A robot's vertical axis mounts on its horizontal one through this part. Datum: the common middle of both plates; x horizontal, y vertical.

Behind it:
- a plate 190 mm wide and 145 high, with 8 mm T-slots along x at y = ±55 for M6 nuts, and 10 mm centring rings at x = ±53, y = 0.

In front:
- a plate 110 mm wide and 155 high, lying flat; rings at x = 0, y = ±53
- its side clamps, which reach x = ±70 and need M6 threads 11 mm deep at x = ±63, y = ±20 and ±60.

Also:
- M5 threads for a cable chain at x = ±35.5, y = ±87, and an M5 earth point on the lower edge
- in an emergency stop, 280 N m twisting in its plane and 120 N m prying it off
- it travels, so keep it light; indoors; 300 a year.

A flat plate is enough, so I mill it from 6061-T6 in three set-ups and anodise it. The earth thread is plugged in the bath and stays bare, since the oxide insulates. It measures 150 x 190 mm, which supports the clamps out to x = 70 and gives the chain's threads an edge. The corners are cut off by 23 mm, where nothing is fastened.

The thickness is 12 mm, for 11 mm of M6 thread. It also sinks the heads of the four mounting screws, which lie partly under the front plate: 5.5 mm of grip leaves 6.5 mm for a 6 mm head.

Those screws sit at x = ±53, y = ±55. At 9 kN each and a friction of 0.15 they hold 4 × 9 × 0.15 × 76 mm = 410 N m against 280, before the rings help. Prying adds roughly 120/0.1275/2 = 470 N to each of the two screws on the lifting side.

The back is relieved by 1 mm over the middle 91 mm, so it seats on two outer pads, which also hold the rear rings.

CAD program (build123d, mm):

```python
"""Adapter."""

import math
from collections import namedtuple
from functools import cache
from itertools import product as grid
from build123d import *

def columns(kind, **rows):
    """One record for each column of a table of sizes."""
    record = namedtuple(kind, rows)
    return [record(*column) for column in zip(*rows.values())]


Slot = namedtuple("Slot", "opening lip width depth")
Screw = namedtuple("Screw", "d length")
Bearing = namedtuple("Bearing", "code bore outside width")
Stud = namedtuple("Stud", "at out lug", defaults=[None])
X, Y, Z = columns(
    "Module",
    name=("X", "Y", "Z"),
    width=(200, 145, 110),
    height=(100, 64, 49),
    length=(1395, 857, 485),
    stroke=(1040, 544, 310),  # from buffer to buffer
    stop_sleeve=(0, 96, 0),  # sets Y's inner buffer forward, so that the nut is stopped before the Z module meets the base
    overtravel=(32, 20, 10),  # from each limit to its buffer, or to the base: a stop from full speed at peak thrust takes 31, 9 and 3
    at=(697.5, 602, 242.5),  # where the carriage's middle stands
    axis=(58, 34, 25),  # height of the ball screw
    # Frame and cover
    strip_y=(65, 44, 33),
    gap=(20, 14, 12),  # between frame and cover
    strip_width=(24, 17, 15),
    lip=(7, 6, 5),  # thickness of the edges that guide the strips
    side_grooves=([(82, 87.5, 3), (44, 47, 2)], [(59, 62, 1.5), (6, 12, 3.5)], [(45, 47, 1.5), (6, 11.5, 2.5)]),  # from, to, depth
    wall=(7, 5, 3.5),
    trough=((43, 22), (31, 8), (24, 3.5)),  # half width and floor under the screw, with flanks at 45 degrees
    channel=((14, 19), (3, 6.5), (2.5, 5.5)),  # floor and roof of the strip's return way
    lobe=((86.5, 87.5), (59.5, 52.5), (44, 38.5)),  # inner corner of the upper screw port
    cover_web=(3.5, 3, 2.5),
    cover_draw=(0.15, 0.1, 0.05),  # milled so much shorter than the frame, so that its screws draw it taut
    cover_port=((37.5, 93.5), (29, 58.5), (22, 44.5)),
    cover_rib=((14, 88), (12, 53), (7, 39)),  # width and underside
    lube_x=(104, 57.5, 49),  # grease holes in the frame, from its middle
    lube_z=(81, 47, 33),
    lube_d=(16, 10, 10),
    # Guides
    rail_size=(25, 20, 15),
    rail=((23, 22), (20, 15.5), (15, 10)),  # width, height
    rail_y=(61.5, 44, 33.5),
    rail_z=(32, 15, 14),
    rail_edge=((4, 3), (5.5, 3), (3, 2)),  # width and height of the reference edge outside each rail
    rail_pitch=(60, 60, 40),
    rail_screw=(Screw(6, 25), Screw(5, 16), Screw(3, 12)),
    rail_sink=(9, 7.5, 4.5),
    runner=((84, 48, 36, 5.5), (69, 42, 28, 6), (59, 32, 16, 4)),  # length, width, top and underside above the rail's foot
    runner_x=(100, 52, 43),
    runner_holes=(35, 32, 25),
    runner_port=(35.5, 29.5, 25),  # top grease port in the end cap, from the middle
    runner_screw=(Screw(6, 16), Screw(5, 10), Screw(3, 8)),
    runner_grip=(9, 3.5, 4),  # deck left under the screw's head
    # Ball screw, with a nut whose flange is after DIN 69051
    screw_d=(32, 20, 16),
    lead=(32, 20, 10),
    nut=((50, 76), (36, 67), (28, 35)),  # body: diameter, length
    nut_flange=((80, 62, 12), (58, 44, 10), (48, 40, 10)),  # diameter, across flats, thickness
    nut_circle=(65, 47, 38),
    nut_screw=(Screw(8, 25), Screw(6, 20), Screw(5, 20)),
    fixed=(Bearing("7204", 20, 47, 14), Bearing("7202", 15, 35, 11), Bearing("7001", 12, 28, 8)),
    floating=(Bearing("6004", 20, 42, 12), Bearing("6002", 15, 32, 9), Bearing("6000", 10, 26, 8)),
    fixed_at=(8, 7, 6),  # shoulder of the fixed pair, from the frame's end
    shim_bore=(39, 29, 23),
    collar=(26, 20, 15),
    locknut=((32, 10), (25, 8), (20, 7)),
    lock_z=(6, 3.5, 3.5),  # the locknut's set screw, from its bearing face
    circlip=((19, 1.2, 2.6), (14.3, 1, 2.2), (9.6, 1, 1.8)),  # DIN 471: groove diameter, thickness, radial width
    journal=(17, 12, 10),  # under the root of the locknut's thread
    buffer_d=(48, 35, 28),  # passes between the heads of the nut's screws
    end_cap=(7, 7, 6.5),
    # Carriage
    carriage=(300, 180, 145),
    deck=((86.5, 86), (66, 51.5), (50.5, 37.5)),  # half width, top
    hump=((28, 90), (22, 56), (17, 43)),  # half width, top
    rib=(16, 11, 10),
    cup=(8, 6, 5),  # drive-in grease nipples
    # Connection plate
    plate=((310, 27), (190, 20), (155, 16)),
    plate_slot=(Slot(10, 5, 20, 12.5), Slot(8, 3, 14, 8), Slot(6, 2.5, 10, 6)),
    plate_slots_y=((20, 60), (20, 55), (18,)),
    plate_screws_x=((30, 120), (20, 62), (15, 43)),
    plate_screw=(Screw(8, 20), Screw(6, 16), Screw(5, 12)),
    plate_grip=(6, 6, 4),
    dowel=((6, 16), (5, 12), (4, 12)),
    dowel_x=(55, 0, 0),
    rings_x=(70, 53, 53),  # centring rings
    duct_z=(11.5, 8.5, 7),  # grease duct above the plate's underside
    grease_x=(0, 41, 29),  # cross duct to one rib of the carriage
    grease_side=(1, -1, -1),
    cross_duct=((83, 7.5), (65, 7), (49, 6)),  # y and z of its mouth
    duct_plug=(Screw(10, 10), Screw(8, 8), Screw(6, 6)),
    # End blocks
    drive_block=(50, 45, 36),
    idle_block=(45, 41, 36),
    block_foot=((11, 30), (0.5, 0.5), (0, 0)),  # underside in the middle and at the sides; Y's stands back, so that only its frame lies on the bracket
    block_screw=(Screw(8, 55), Screw(6, 50), Screw(5, 40)),
    block_screws=((92, 43, 93), (64.5, 7.5, 57.5), (48.5, 7, 43)),  # y, lower z, upper z
    block_dowels=((44, 20.5), (28.5, 5.5), (20, 4)),  # y, z; reamed within 0.02 of the rail seats and reference edge
    block_marks=((), ((57.5, 21), (57.5, 32.5)), ((38.5, 22.5),)),  # y, z of the shallow rings in the drive block's face
    block_seat=(38, 35, 27),  # under the screws' heads
    notches=((84.5, 35, 85.5), (58.5, 13.5, 51.5), (43, 12.5, 37.5)),  # inner corners: y, lower z, upper z
    cover_screw=(Screw(6, 50), Screw(4, 35), Screw(3, 25)),
    cover_seat=(38, 25, 17),
    deflector_r=(20, 15, 12),
    mount=((34, 24), (30.5, 15), (18.5, 12)),  # screws of the drive's housing, from the axis
    mount_screw=(Screw(6, 20), Screw(5, 16), Screw(4, 16)),
    mount_grip=(6.5, 6, 8),
    # Servo motor, in the three flange sizes of one range
    motor=(116, 82, 58),
    motor_body=(177, 201, 119),
    motor_length=(193, 224, 138),
    motor_flange=(14, 11, 6),
    motor_flutes=(155, 131, 77),  # length of the wide flutes and their ribs, up to the seam
    pilot=(95, 50, 40),
    bolt_circle=(130, 95, 63),
    motor_screw=(Screw(8, 40), Screw(6, 30), Screw(4, 12)),
    shaft=((19, 50), (14, 30), (9, 20)),
    motor_bearing=(Bearing("6204", 20, 47, 14), Bearing("6202", 15, 35, 11), Bearing("6000", 10, 26, 8)),
    stack=((40, 110), (32, 132), (22, 52)),  # laminations, from the flange
    rear_wall=(132, 150, 80),
    socket=(23, 17, 17),  # M23 and M17 hybrid sockets
    socket_at=(161, 175, 97),
    torque=((6, 17), (2.8, 11), (0.73, 3.4)),  # N m: rated, peak
    rpm=(2250, 3000, 3000),
)
PITCH = {3: 0.5, 4: 0.7, 5: 0.8, 6: 1, 8: 1.25, 10: 1.5}
CLEAR = {3: 3.4, 4: 4.5, 5: 5.5, 6: 6.6, 8: 9}  # ISO 273, medium
SINK = {3: 6, 4: 7.5, 5: 9.5, 6: 11, 8: 14}
LEAD_IN = 0.5
RING, RING_SEAT = (10, 4), 2.1  # centring ring
EARTH_SCREW = Screw(5, 8)
EARTH_WASHER = (5.3, 10, 0.6)
BRACKET_ENDS = (-85, 210)
BRACKET_FACE = 37.5
FOOT = (190, 15)
FOOT_SCREWS_X = (55.5, 85.5)
BRACKET_WALL = 13
CLAMP_HOLE = 8
CLAMP_PITCH = 40
CLAMP_SCREW = Screw(6, 16)
ADAPTER, ADAPTER_CHAMFER, ADAPTER_RELIEF = (150, 190, 12), 23, (91, 1)
ADAPTER_SCREWS_X, ADAPTER_SCREW, ADAPTER_GRIP = 53, Screw(6, 12), 5.5
CHAIN_HOLES, CHAIN_SCREW = (35.5, 87), Screw(5, 8)  # for a cable chain's bracket
UP, DOWN, FORE, AFT, LEFT, RIGHT = (0, 0, 1), (0, 0, -1), (1, 0, 0), (-1, 0, 0), (0, 1, 0), (0, -1, 0)
SIDES = (1, -1)
ON_TOP, HANGING = (Align.CENTER, Align.CENTER, Align.MIN), (Align.CENTER, Align.CENTER, Align.MAX)
STUDS = {
    "X motor housing": [Stud((-X.motor / 2, -20, -X.motor_flange / 2), AFT, DOWN)],
    "X frame": [Stud((15, -X.width / 2, 9), RIGHT, FORE), Stud((15, X.width / 2, 9), LEFT)],
    "Y motor housing": [Stud((-Y.motor / 2, 0, -Y.motor_flange / 2), AFT, DOWN)],
    "Bracket": [Stud((-sum(FOOT_SCREWS_X) / 2, -60, FOOT[1]), UP, LEFT), Stud((BRACKET_FACE - BRACKET_WALL / 2, BRACKET_ENDS[1], 25), LEFT, FORE)],
    "Y frame": [Stud((330, -Y.width / 2, 16.5), RIGHT, AFT)],
    "Adapter": [Stud((0, -ADAPTER[1] / 2, (ADAPTER[2] + ADAPTER_RELIEF[1]) / 2), RIGHT)],
    "Z motor housing": [Stud((0, Z.motor / 2, -9), LEFT, FORE)],
    "Z frame": [Stud((30, -47, 0), DOWN, AFT)],
}
Holes = namedtuple("Holes", "label kind d depth way points through", defaults=[False])


def thread_depth(screw, grip):
    return math.ceil(2 * (screw.length - grip + 1.5 * PITCH[screw.d])) / 2


def core_depth(holes):
    """How deep the full diameter of the first drill goes in a blind hole."""
    return holes.depth + (2 * PITCH[holes.d] if holes.kind == "tapped" else 1 if holes.kind == "reamed" else 0)


def core_d(holes):
    return math.ceil(10 * (holes.d - PITCH[holes.d])) / 10 if holes.kind == "tapped" else round(holes.d - 0.2, 1)


def sink(table):
    """Cuts a table of holes into the part being built."""
    for holes in table:
        with Locations(*[Plane(point, z_dir=-Vector(holes.way)) for point in holes.points]):
            Cylinder(holes.d / 2, holes.depth, align=HANGING, mode=Mode.SUBTRACT)
            if holes.kind in ("tapped", "reamed") and not holes.through:
                Cylinder(core_d(holes) / 2, core_depth(holes), align=HANGING, mode=Mode.SUBTRACT)
            if holes.kind == "pointed":
                with Locations((0, 0, -holes.depth)):
                    Cone(0, holes.d / 2, 0.3 * holes.d, align=HANGING, mode=Mode.SUBTRACT)
            if holes.kind == "bored":
                Cone(holes.d / 2 - LEAD_IN, holes.d / 2 + LEAD_IN, 2 * LEAD_IN, mode=Mode.SUBTRACT)


def ring_seats(way, points):
    return Holes("centring rings", "milled", RING[0], RING_SEAT, way, points)


def stud_holes(host, kind="tapped"):
    return [Holes("earth stud", kind, EARTH_SCREW.d, thread_depth(EARTH_SCREW, EARTH_WASHER[2]), tuple(-v for v in stud.out), [stud.at]) for stud in STUDS[host]]


def both(*values):
    return sorted({side * value for value in values for side in SIDES})


def corners(x, y):
    return list(grid(both(x), both(y)))


def outline(half, mode=Mode.ADD):
    """Adds a polygon that is given by its right half."""
    Polygon(*half, *[(-u, v) for u, v in reversed(half)], align=None, mode=mode)


def clamp_holes_x(count):
    return [(k - (count - 1) / 2) * CLAMP_PITCH for k in range(count)]


def adapter_outline():
    (width, height, _), cut = ADAPTER, ADAPTER_CHAMFER
    return [(width / 2 - cut, -height / 2), (width / 2, cut - height / 2), (width / 2, height / 2 - cut), (width / 2 - cut, height / 2)]


def adapter_screw_points():
    return corners(ADAPTER_SCREWS_X, Y.plate_slots_y[-1])


def adapter_holes():
    d, thick = ADAPTER_SCREW.d, ADAPTER[2]
    screws = [(x, y, thick) for x, y in adapter_screw_points()]
    return [
        Holes("screws", "drilled", CLEAR[d], thick, DOWN, screws, True),
        Holes("screw heads", "flat", SINK[d], thick - ADAPTER_GRIP, DOWN, screws),
        Holes("clamp screws", "tapped", CLAMP_SCREW.d, thick, DOWN, [(x, y, thick) for x, y in grid(both(Z.width / 2 + CLAMP_HOLE), clamp_holes_x(4))], True),
        Holes("chain bracket", "tapped", CHAIN_SCREW.d, thick, DOWN, [(x, y, thick) for x, y in corners(*CHAIN_HOLES)], True),
        ring_seats(DOWN, [(0, y, thick) for y in both(Z.rings_x)]),
        ring_seats(UP, [(x, 0, 0) for x in both(Y.rings_x)]),
        *stud_holes("Adapter"),
    ]


@cache
def make_adapter():
    with BuildPart() as adapter:
        with BuildSketch():
            outline(adapter_outline())
        extrude(amount=ADAPTER[2])
        Box(ADAPTER_RELIEF[0], ADAPTER[1], ADAPTER_RELIEF[1], align=ON_TOP, mode=Mode.SUBTRACT)
        sink(adapter_holes())
    return adapter.part


result = make_adapter()
```
